Where a drone's aileron begins, the wing's rear half needs a wall to close it and to tie the skins together. All distances run forward from the trailing edge.

The chord here is 228 mm, Clark Y, with 1 mm skins above and below. The main spar's web ends the space at 126 mm. On the outboard side a rear spar 3 mm thick butts against the wall at 58.5 mm, and the aileron swings 1.5 mm clear of it, hinged at 48 mm. Foam cores stand on both sides. A servo lead of about 3 mm crosses at 85 mm, 7 mm above the chord line.

At 3 g the air load that reaches it is under 10 N. It must not swell in damp air. The yearly number is 240.

With less than 10 N to carry, stiffness and a true outline matter more than strength. I use 3 mm birch plywood, laser-cut: light, easy to bond on its edges, and thick enough to butt a spar against. Varnish seals it against damp.

It starts at the main spar's web and runs back to 12 mm from the trailing edge, where little height is left between the skins. Above and below it follows the skins' inside with a 0.15 mm glue line, so it sets their spacing as the wing is closed.

A slot of 36 × 9 mm with round ends lies round the lead's path. It lets the lead through with plenty of room and saves a little weight. At its rear end just under 3 mm of wood remains above it, enough because the glued skin supports that edge.

The side toward the aileron is flat, with nothing standing into the 1.5 mm gap.

The model, in CadQuery:

```python
"""Aileron bay rib. In the result x runs aft, with the trailing edge at x = 182, y is the height above the chord line, and z = 0 is the middle of the plywood."""

import cadquery as cq

BOND = 0.15  # glue line
PLY = 3  # frames, ribs and webs
SKIN = 1
CORE = SKIN + BOND  # where what is bonded inside the skins begins
ROOT_X = 103
TIP_X = 1150
ROOT_LE, TIP_LE, WING_TE = -92, 14, 182
TE_LAND = 2
CLARK_Y = {1: [(0, 0), (0.003, 0.04), (0.12, 0.105), (0.45, 0.1155), (0.7, 0.063)], -1: [(0, 0), (0.002, 0.03), (0.08, 0.0345), (0.25, 0.028125)]}
SPAR_Y = 54.5
OUTER_FACE = {"plug": (97, 7)}
AILERON_X = 560


def foil_side(foil, side, le, te, inset, stop, count=12):
    """One side of an airfoil, inset from its skin: the curved part from the leading edge, then the end of the straight flank, stop ahead of the trailing edge."""
    poles, chord = foil[side], te - TE_LAND - le - SKIN
    points = [(le + inset, 0)]
    for k in range(1, count + 1):
        row, t = [cq.Vector(*pole) * chord for pole in poles], k / count
        while len(row) > 2:
            row = [a + (b - a) * t for a, b in zip(row, row[1:])]
        along = (row[1] - row[0]).normalized()
        point = row[0] + (row[1] - row[0]) * t + cq.Vector(-along.y, along.x) * (SKIN - inset)
        points.append((le + SKIN + point.x, side * point.y))
    (x, y), end = points[-1], te - stop
    return points, (end, y - side * flank_fall(foil, side) * (end - x))


def flank_fall(foil, side):
    return foil[side][-1][1] / (1 - foil[side][-1][0])


wing_le = ROOT_LE + (TIP_LE - ROOT_LE) * (AILERON_X - ROOT_X) / (TIP_X - ROOT_X)
top, top_end = foil_side(CLARK_Y, 1, wing_le, WING_TE, CORE, 12)
bottom, bottom_end = foil_side(CLARK_Y, -1, wing_le, WING_TE, CORE, 12)

result = (
    cq.Workplane("XY")
    .spline(top, parameters=list(range(len(top))))
    .lineTo(*top_end)
    .lineTo(*bottom_end)
    .lineTo(*bottom[-1])
    .spline(bottom[::-1], parameters=list(range(len(bottom))))
    .close()
    .extrude(PLY / 2, both=True)
)

# behind the spar
nose = cq.Workplane("XY").center(SPAR_Y + PLY / 2 - 100, 0).box(200, 80, 2 * PLY)

plug = (
    cq.Workplane("XY", origin=(*OUTER_FACE["plug"], -PLY))
    .slot2D(36, 9)
    .extrude(2 * PLY)
)

result = result.cut(nose).cut(plug)
```
